Just below the knee joint of a powered leg rest, a bare steel tube faces the user's leg. Give it a soft cover.

The knee's axis is the origin, with X down along the tube's axis and Y towards the front of the leg. The tube is 22.2 mm square. The joint's steel cheeks reach 16 mm from the axis on both sides and swing past the tube, so start beyond them. A side pad begins at X = 101 mm. When the leg is straight, the cover's upper end enters a soft knee cap, whose room is 35 mm wide and, at X = 18, reaches Y = 35.

It carries no load but gets knocks, rain and cleaning agents, and must not soak up water. The tube is already mounted when the cover goes on, from the front. 600 a year, two per chair.

Self-skinning foam gives a soft body and a closed skin in one moulding, so rain stays out and no fabric cover has to be sewn.

The cover is a saddle, open at the back, that drops over the mounted tube and is glued on. Its channel is 22.4 mm wide, 0.1 mm a side more than the tube, and the sides reach just past the tube's rear face.

It runs from X = 18 to 100 mm, between the swinging cheeks and the side pad. With sides 4.9 mm thick it is 32.2 mm wide, so it slips into the knee cap's 35 mm room.

The front is thickest near the knee, about 21 mm, where it continues the cap's shape, and falls to 8 mm at the lower end. Its long front edges are rounded with 7 mm.

The part in CadQuery (millimetres):

```python
"""Shin cover."""

import cadquery as cq

SHIN = 22.225
SHIN_COVER = [(18, -13), (100, -13), (100, 19), (60, 20), (18, 32)]

cover = (
    cq.Workplane("XY")
    .polyline(SHIN_COVER)
    .close()
    .extrude(SHIN / 2 + 5, both=True)
    .edges(cq.selectors.NearestToPointSelector((60, 20, 0)))
    .fillet(80)
)

# round the long outer edges of the top
cover = (
    cover.faces("<Z or >Z")
    .edges()
    .filter(lambda e: e.Center().y > 15)
    .fillet(7)
)

# room for the shin
shin = (
    cq.Workplane("XY")
    .box(120, SHIN / 2 + 30, SHIN + 0.2, centered=(False, False, True))
    .translate((0, -30, 0))
)

result = cover.cut(shin)
```
